We need three right thighs a year for a 4.5 kg walking robot; the datum is the hip's centre, with x to the robot's left, y to the rear and z up. At the top the thigh takes a bearing cap between x = ±27.9, with M2.5 threads in its sides at y 4 and -24, z -48.9; the cap's boss, x ±18, reaches back to y = 18 above z = -53, and a servo hangs below it within x ±18, y -39 to 11, down to z = -87. The knee axis runs along x at y 0, z -130, where a drive of 6.3 N m peak has its horn face at x = 28 (pilot 10, eight M2.5 on a 22 circle) and a 10 mm bearing has its flange seated at x = -30, facing outward, while a shin 50 wide and 45 deep folds back by 140 degrees between them. The hip lifts the thigh forward by up to 110 degrees, and its top must then clear the pelvis's front face, which stands at y = -29.6 and reaches up to z = 58.

The cap and the knee both ask for about 56 mm between walls, so a 60 x 55 x 2 tube of 6061-T6 serves as housing and fork in one piece. It is sawn, milled and anodised. An extruded tube is not true to 0.1 mm, so the cap's seat is skimmed to 56 mm between the side walls. The cap then slides in with 0.1 mm on each side and is held by four side screws, which take up the rest.

The rear wall stops at z = -77 to let the shin fold, and the front wall at -118. Below them the two side walls run on as cheeks, rounded to 14.5 mm about the knee. The inner cheek takes the horn: 6.3 N m over eight screws at 11 mm is 72 N each, or about 14 MPa of bearing pressure in the 2 mm wall. The outer cheek has the bearing's seat, with a small chamfer to lead it in.

A notch 37 mm wide in the rear wall clears the cap's boss. The remaining walls are milled to 3.5 mm struts with diagonals, which keep the tube stiff in twist.

CAD program (CadQuery, mm):

```python
"""Thigh right."""

import math
import cadquery as cq

THIGH = 130
WALL = 2  # of the tube
THICK = 2.5  # sheet of the hip's fork, which stands above the cap
STRUT = 3.5
CORNER = 2  # inside radius of milled windows
FREE_M25 = 2.7  # clearance holes
LARGE_CIRCLE, LARGE_FIRST = 22, 22.5
HORN = 5.1  # horn face above the flange
YAW_WIDTH = 5
IDLER_SEAT = 10
LEAD_IN = 0.3
FORK_DROP = 37.6
CHEEK = 14.5  # radius round a large horn
HUB_FLANGE = 2.5
YAW_TOP = -(FORK_DROP + THICK + HUB_FLANGE)
YAW_HORN = YAW_TOP - YAW_WIDTH
CAP_FOOT = YAW_HORN - HORN
CAP_RAIL = YAW_TOP - 2.4  # rails and thigh end lower than the bearing's boss, to clear the pelvis in a full tuck
CAP_BOSS = 18
CAP_FRONT = -28
CAP_SCREWS = [(y, CAP_FOOT + 3.8) for y in (4, -24)]
HALF, FRONT, REAR = 30, -41.5, 13.5
FRONT_TOP, BAND, MIDDLE, FRONT_END, REAR_END = -52, -55, -80, -118, -77
FAR = 200


def side(x):
    """The plane at x, with y and z as its coordinates; it looks along +x."""
    return cq.Workplane("YZ", origin=(x, 0, 0))


def front(y):
    """The plane at y, with x and z as its coordinates; it looks along -y."""
    return cq.Workplane("XZ", origin=(0, y, 0))


def round_corners(prism, plane):
    return prism.edges(cq.selectors.ParallelDirSelector(plane.plane.zDir)).fillet(CORNER)


def rect(plane, u0, u1, v0, v1, rounded=True):
    prism = plane.center((u0 + u1) / 2, (v0 + v1) / 2).rect(u1 - u0, v1 - v0).extrude(WALL)
    return round_corners(prism, plane) if rounded else prism


def lobe(plane, centre, radius, points):
    """A round end, whose tangents run to the first and the last of the points; these go anticlockwise round it."""
    def touch(point, hand):
        du, dv = point[0] - centre[0], point[1] - centre[1]
        angle = math.atan2(dv, du) + hand * math.acos(radius / math.hypot(du, dv))
        return centre[0] + radius * math.cos(angle), centre[1] + radius * math.sin(angle)
    start, end = touch(points[0], -1), touch(points[-1], 1)
    return (
        plane.polyline([start, *points, end])
        .threePointArc((centre[0], centre[1] - radius), start)
        .close()
        .extrude(WALL)
    )


def window(plane, cell):
    """A lattice window; its cell is given by the centre lines of the struts round it."""
    prism = plane.polyline(cell).close().offset2D(-STRUT / 2, "intersection").extrude(WALL)
    return round_corners(prism, plane)


def braced(u0, u1, v0, v1):
    """Two cells, with a diagonal from (u0, v0) to (u1, v1)."""
    return [(u0, v0), (u1, v0), (u1, v1)], [(u0, v0), (u1, v1), (u0, v1)]


def crossed(u0, u1, v0, v1):
    """Four cells round a cross."""
    rim = [(u0, v0), (u1, v0), (u1, v1), (u0, v1)]
    return [[a, b, ((u0 + u1) / 2, (v0 + v1) / 2)] for a, b in zip(rim, [*rim[1:], rim[0]])]


def make_thigh_right():
    x, y0, y1, knee = HALF - WALL, FRONT + WALL, REAR - WALL, (0, -THIGH)
    thigh = (
        cq.Workplane("XY", origin=(0, (FRONT + REAR) / 2, CAP_RAIL))
        .rect(2 * HALF, REAR - FRONT)
        .rect(2 * x, y1 - y0)
        .extrude(-(THIGH + CHEEK + CAP_RAIL))
    )

    node = (-10, FRONT_END + 1)
    cells = [*braced(y0, y1, MIDDLE, BAND),
             [(y0, MIDDLE), (y1, MIDDLE), (y1, node[1]), node],
             [(y0, MIDDLE), node, (-16, -THIGH - 3), (y0, FRONT_END)]]
    for wall in (-HALF, x):
        cheek = lobe(side(wall), knee, CHEEK,
                     [(REAR + 5, FRONT_END), (FRONT, FRONT_END), (FRONT, FRONT_END - CORNER)])
        thigh = thigh.cut(rect(side(wall), -FAR, FAR, -FAR, FRONT_END - CORNER, rounded=False).cut(cheek))
        for cell in cells:
            thigh = thigh.cut(window(side(wall), cell))
        thigh = (
            thigh
            .cut(side(wall)
                 .polyline([(CAP_FRONT, CAP_RAIL), (y0, FRONT_TOP), (FRONT, FRONT_TOP), (FRONT, CAP_RAIL)])
                 .close().extrude(WALL))
            .cut(side(wall).pushPoints(CAP_SCREWS).circle(FREE_M25 / 2).extrude(WALL))
            .cut(side(wall).center(*knee).circle(IDLER_SEAT / 2).extrude(WALL))
        )

    # screw holes for a Dynamixel horn
    thigh = thigh.cut(
        side(x).center(*knee)
        .polarArray(LARGE_CIRCLE / 2, LARGE_FIRST, 360, 8)
        .circle(FREE_M25 / 2)
        .extrude(WALL)
    )

    thigh = thigh.cut(rect(front(y0), -x, x, -FAR, FRONT_END))
    thigh = thigh.cut(rect(front(y0), -x, x, FRONT_TOP, 0, rounded=False))
    for cell in crossed(-x, x, FRONT_END + WALL, FRONT_TOP - WALL):
        thigh = thigh.cut(window(front(y0), cell))

    # cut back for the folded shin, notched for the yaw bearing
    thigh = thigh.cut(rect(front(REAR), -x, x, -FAR, REAR_END))
    thigh = thigh.cut(rect(front(REAR), -CAP_BOSS - 0.5, CAP_BOSS + 0.5, CAP_FOOT - 1, 0))
    for cell in braced(x, -x, REAR_END + WALL, CAP_FOOT - 3):
        thigh = thigh.cut(window(front(REAR), cell))

    # the chamfer at the mouth of the bearing seat
    reach = IDLER_SEAT / 2 + 1
    mouth = cq.selectors.BoxSelector(
        (-HALF - 0.1, -reach, -THIGH - reach), (-HALF + 0.1, reach, -THIGH + reach), boundingbox=True
    )
    return thigh.edges(mouth).chamfer(LEAD_IN)


result = make_thigh_right()
```
